Design the arm that carries the rear left motor of a small folding drone. Heights are from the seat under its root, distances from the hinge axis. The root turns on a 3.4 mm post in a fork 5.0 mm high, and the motor axis is 43.2 mm out. Stop faces lie 3.6 mm off the arm's centreline: behind it when open, reaching 4 mm out, and inboard of it when folded, from 7 mm out. The fold is 106 degrees clockwise. A sprung nose, 0.6 mm high with 52 degree flanks, bears on the root 144.5 degrees anticlockwise of the open arm, seen from above. The motor is 7 x 16 mm, runs hot, and has two 0.6 mm leads to the body. The propeller ends 5.8 mm above the motor's shoulder and must fold under another arm 14.9 mm up. The motor's cover is held by a 1.4 x 3.5 mm thread-forming screw, 18 mm out, and by a hook 2.6 mm wide just beyond the motor. Its cup reaches 18 mm below the shoulder, and a foot under the cup stands on the floor, 12.6 mm down. It sees 0.21 N of lift and 5 N of sideways misuse. Yearly need: 200,000.

Height settles the shape. The propeller must pass under the other arm, so the motor's shoulder can be at most 9.1 mm up, and the cover's cup needs it at least 5.4 mm up. I put it at 7.4 mm, which leaves 1.7 mm above and 2.0 mm below for the cover's foot. The beam therefore steps down 3.2 mm in a smooth S over 8 mm, just before the motor.

Both stops lie 3.6 mm off the centreline, so the beam is straight-sided and 7.2 mm wide. It is an ABS moulding, a channel open below with 1.2 mm walls. Misuse brings 5 x 43.2 / 4 = 54 N to the open stop, and the solid root and a rib back the wall there.

The root is 4.8 mm high with a 3.6 mm bore. Under it, a foot on the inboard side alone takes the lift's moment and leaves the leads a way round the post. The motor sits in a slotted sleeve, held by four crush ribs under a 1.2 mm lip.

The model, in CadQuery:

```python
"""Rear left arm. The heights of the motor's pod (POD, BAND, MOTOR, LOOP and HOOK) are from the underside of the beam beside it, 3.2 mm below the seat."""

import math
import cadquery as cq

THIN = 1.0
THICK = 1.2
DRAFT, ROUND_DRAFT, RIB_DRAFT = 1.0, 0.8, 0.6  # degrees
FIT, PLAY, LEAD_IN = 0.05, 0.2, 0.3  # gap at a seam, gap at a moving face, chamfer
FAR = 60  # reach of a cut that runs right through
ARM_SCREW_L = 3.5
PILOT_D = 1.1
BOSS_D = 3.2
MOTOR_D = 7
LENGTH, BEAM_W, HUB, DROP = 43.2, 7.2, 3.6, 3.2
ANGLE, FOLD = 21.5, -106
SCREW = (18, 0)
WINDOW = (130, 272)
STOP_RIBS = (3.2, 5.7)
ARM_H = 4.8
STEP_R, STEP_TOP_X, STEP_UNDER_X = 5.8, 29.2, 28.2  # the rear arm's step: its radius, and where it starts above and below
HUB_BORE = 3.6
HUB_CEILING = 2
HUB_SLEEVE_D = 5.5
HUB_FOOT_ARC = (80, 170)  # the rear hub has only the inboard part of that sleeve, which leaves a way for its leads
STOP_RIB_END = 0.6  # ribs behind the face that meets the open stop leave a way for the leads
ARM_SPOT_DEPTH = 0.3  # under the screw's head
DETENT_AT, DETENT_DEPTH, DETENT_FLANK, DETENT_TIP = 166, 0.6, 52, 0.25  # the nose's bearing from the hinge, its lift, its flanks' slope and half its land
POD_TOP, SLEEVE_D, LIP_D = 11.8, 9.1, 4.4
BAND_D, BAND_Z = 9.6, (1.7, 4.9)
MOTOR_Z = POD_TOP - THICK  # the can's shoulder
CRUSH_RIB_D, MOTOR_GRIP, GRIP_L = 0.8, 0.2, 3  # ribs in the sleeve, their interference on the can, and the seat's straight length
SLOT_W, SLOT_DEPTH, SLOT_ROOT_R, SLOTS = 1.9, 4.3, 3.2, 4
CUP_D = 9.1
DUCT_R, DUCT_W, BEAM_END = 6.6, 3.6, 2.8
LOOP_W, LOOP_R, LOOP_Z = 4.9, (4.85, 5.9), (1.0, 2.2)  # the latch's loop on the arm
LOOP_CORNER = 0.8
HOOK_W = 2.6
HOOK_TOP = 3.4
AT_POD = (LENGTH, 0, -DROP)


def tan(degrees):
    return math.tan(math.radians(degrees))


def polar(r, degrees):
    return r * math.cos(math.radians(degrees)), r * math.sin(math.radians(degrees))


def about_z(body, degrees):
    return body.rotate((0, 0, 0), (0, 0, 1), degrees)


def block(x0, x1, y0, y1, z0, z1, draft=0, at=None):
    """A box from z0 up to z1, narrowing toward z1 by the draft. It has its true size at height at."""
    wide, narrow = (z0, z1) if draft >= 0 else (z1, z0)
    grow = 2 * abs(wide - (z0 if at is None else at)) * tan(abs(draft))
    return (
        cq.Workplane("XY", origin=((x0 + x1) / 2, (y0 + y1) / 2, wide))
        .rect(x1 - x0 + grow, y1 - y0 + grow)
        .extrude(narrow - wide, taper=abs(draft))
    )


def turned(profile, arc=360):
    """An (r, z) outline revolved about the upright axis."""
    return cq.Workplane("XZ").polyline(profile).close().revolve(arc, (0, 0, 0), (0, 1, 0))


def pin(at, d, z0, z1, draft=0, tip=0, mouth=0):
    """A round pin or core pin from z0 to z1. tip: chamfer on its end; mouth: flare at its root."""
    way, r = math.copysign(1, z1 - z0), d / 2
    end = r - abs(z1 - z0) * tan(draft)
    root = [(r + mouth, z0), (r, z0 + way * mouth)] if mouth else [(r, z0)]
    nose = [(end, z1 - way * tip), (end - tip, z1)] if tip else [(end, z1)]
    return turned([(0, z0), *root, *nose, (0, z1)]).translate((at[0], at[1], 0))


def sector(r0, r1, z0, z1, start, end):
    return about_z(turned([(r0, z0), (r1, z0), (r1, z1), (r0, z1)], end - start), start)


def under_line(z, start, inset=0):
    """All that lies under a line along the arm at height z. The line steps down, and an inset runs parallel to the step."""
    run, angle = math.sqrt(4 * STEP_R * DROP - DROP ** 2), math.acos(1 - DROP / (2 * STEP_R))
    middle = (start + (STEP_R - inset) * math.sin(angle), z - STEP_R + (STEP_R - inset) * math.cos(angle))
    return (
        cq.Workplane("XZ")
        .moveTo(-FAR, z - inset)
        .lineTo(start, z - inset)
        .tangentArcPoint(middle, relative=False)
        .tangentArcPoint((start + run, z - inset - DROP), relative=False)
        .lineTo(2 * FAR, z - inset - DROP)
        .lineTo(2 * FAR, -FAR)
        .lineTo(-FAR, -FAR)
        .close()
        .extrude(FAR, both=True)
    )


def arm_plan(inset, z0, z1):
    """Hub and beam."""
    half = BEAM_W / 2 - inset - 0.01
    hub = pin((0, 0), 2 * (HUB - inset), 0, z1, ROUND_DRAFT)
    return hub.union(block(0.02, LENGTH - 0.01, -half, half, z0, z1, RIB_DRAFT, at=0))


def radial_slot(width, z0, z1, r0):
    """A slot through a round wall, open at its top z0 and round at z1."""
    flare = width / 2 + (z0 - z1) * tan(DRAFT)
    return (
        cq.Workplane("YZ", origin=(r0, 0, 0))
        .moveTo(width / 2, z1 + width / 2)
        .threePointArc((0, z1), (-width / 2, z1 + width / 2))
        .lineTo(-flare, z0)
        .lineTo(flare, z0)
        .close()
        .extrude(3)
    )


def detent_notch():
    top = ARM_H + 1
    grow = (top - (ARM_H - 1.5)) * tan(RIB_DRAFT)
    floor, mouth = HUB - DETENT_DEPTH - 2 * FIT - grow, HUB + PLAY + grow

    def half(r):
        return DETENT_TIP + (r - HUB + DETENT_DEPTH) / tan(DETENT_FLANK) + grow / math.sin(math.radians(DETENT_FLANK))

    return (
        cq.Workplane("XY", origin=(0, 0, top))
        .polyline([(floor, half(floor)), (floor, -half(floor)), (mouth, -half(mouth)), (mouth, half(mouth))])
        .close()
        .extrude(HUB_CEILING - top, taper=RIB_DRAFT)
    )


def motor_seat():
    """Takes a 7 mm coreless motor. Crush ribs in it grip the can."""
    r = MOTOR_D / 2
    seat = turned([(0, BAND_Z[0]), (r + 0.1 + LEAD_IN, BAND_Z[0]), (r + 0.1, BAND_Z[0] + LEAD_IN), (r, MOTOR_Z - GRIP_L), (r, MOTOR_Z), (0, MOTOR_Z)])
    for k in range(SLOTS):
        at = polar((MOTOR_D - MOTOR_GRIP + CRUSH_RIB_D) / 2, (k + 0.5) * 360 / SLOTS)
        seat = seat.cut(pin(at, CRUSH_RIB_D, MOTOR_Z, BAND_Z[0] + LEAD_IN, tip=LEAD_IN))
    return seat


# latch loop
loop = (
    block(MOTOR_D / 2, LOOP_R[1], -LOOP_W / 2, LOOP_W / 2, LOOP_Z[0], BAND_Z[1] - 0.2, DRAFT)
    .edges(cq.selectors.BoxSelector((5, -3, 2), (7, 3, 4)))
    .fillet(LOOP_CORNER)
    .cut(
        cq.Workplane("XZ")
        .polyline([(LOOP_R[1] + 1, HOOK_TOP - 1), (LOOP_R[1] + 1, BAND_Z[1] + 1), (MOTOR_D / 2, BAND_Z[1] + 1)])
        .close()
        .extrude(FAR, both=True)
    )
)

pod = (
    pin((0, 0), BAND_D, *BAND_Z, DRAFT, 0.15)
    .union(pin((0, 0), SLEEVE_D, BAND_Z[1] - 1, POD_TOP, ROUND_DRAFT))
    .faces(">Z")
    .edges()
    .fillet(0.4)
    .union(loop)
)
slot = radial_slot(SLOT_W, POD_TOP + 1, POD_TOP - SLOT_DEPTH, SLOT_ROOT_R)
for k in range(SLOTS):
    pod = pod.cut(about_z(slot, k * 360 / SLOTS))

hook_half = HOOK_W / 2 + PLAY
duct_half = DUCT_W / 2 - THIN
bore = (
    motor_seat()
    .union(pin((0, 0), LIP_D, MOTOR_Z, POD_TOP + 1))
    .union(pin((0, 0), CUP_D + 2 * FIT, -1, BAND_Z[0]))
    .union(block(-BEAM_END, BEAM_END, -FAR, FAR, -1, BAND_Z[0]))
    .union(block(0, LOOP_R[0], -hook_half, hook_half, -1, HOOK_TOP + PLAY))
    .union(block(LOOP_R[0] - FIT, FAR, -hook_half, hook_half, LOOP_Z[1], BAND_Z[1] + 1))
    .union(block(-DUCT_R, 0, -duct_half, duct_half, 0, ARM_H - THICK))
)

first, second = STOP_RIBS
channel = (
    arm_plan(THICK, -DROP - 1, ARM_H)
    .intersect(under_line(ARM_H, STEP_TOP_X, THICK))
    .cut(pin((0, 0), 2 * HUB, HUB_CEILING, ARM_H))
    .cut(pin(SCREW, BOSS_D, ARM_H, THIN, DRAFT))
    .cut(block(0, first + THIN / 2, -STOP_RIB_END, FAR, 0, ARM_H, -RIB_DRAFT))  # the hub is solid as far as the first rib
    .cut(block(second - THIN / 2, second + THIN / 2, -STOP_RIB_END, FAR, 0, ARM_H, -RIB_DRAFT))
    .cut(pin((0, 0), SLEEVE_D + 0.1, BAND_Z[0], POD_TOP).translate(AT_POD))
)

beam = (
    arm_plan(0, -DROP - 1, ARM_H + 1)
    .intersect(under_line(ARM_H, STEP_TOP_X))
    .cut(under_line(0, STEP_UNDER_X))
    .union(pod.translate(AT_POD))
    .cut(channel)
    .cut(bore.translate(AT_POD))
)

# Lets the motor's leads out of the hub at every angle of the hinge.
beam = beam.cut(sector(HUB_BORE / 2 + PLAY, HUB + 1.2, -1, HUB_CEILING, *WINDOW))

# Stands on the seat inboard of the post, where the rotor's lift presses the hub down.
foot_end = polar((HUB_SLEEVE_D + HUB_BORE) / 4, HUB_FOOT_ARC[1])
beam = (
    beam.union(sector(1, HUB_SLEEVE_D / 2, 0, HUB_CEILING, *HUB_FOOT_ARC))
    .union(pin(foot_end, (HUB_SLEEVE_D - HUB_BORE) / 2 - FIT / 2, 0, HUB_CEILING))
    .cut(pin((0, 0), HUB_BORE, ARM_H, 0, mouth=LEAD_IN))
    .cut(pin((0, 0), HUB_BORE, 0, 1, mouth=0.15))
)

# One for the open arm and one for the folded.
for turn in (0, FOLD):
    beam = beam.cut(about_z(detent_notch(), DETENT_AT - ANGLE - turn))

result = beam.cut(pin(SCREW, PILOT_D, THIN, ARM_SPOT_DEPTH + ARM_SCREW_L + 0.5))
```
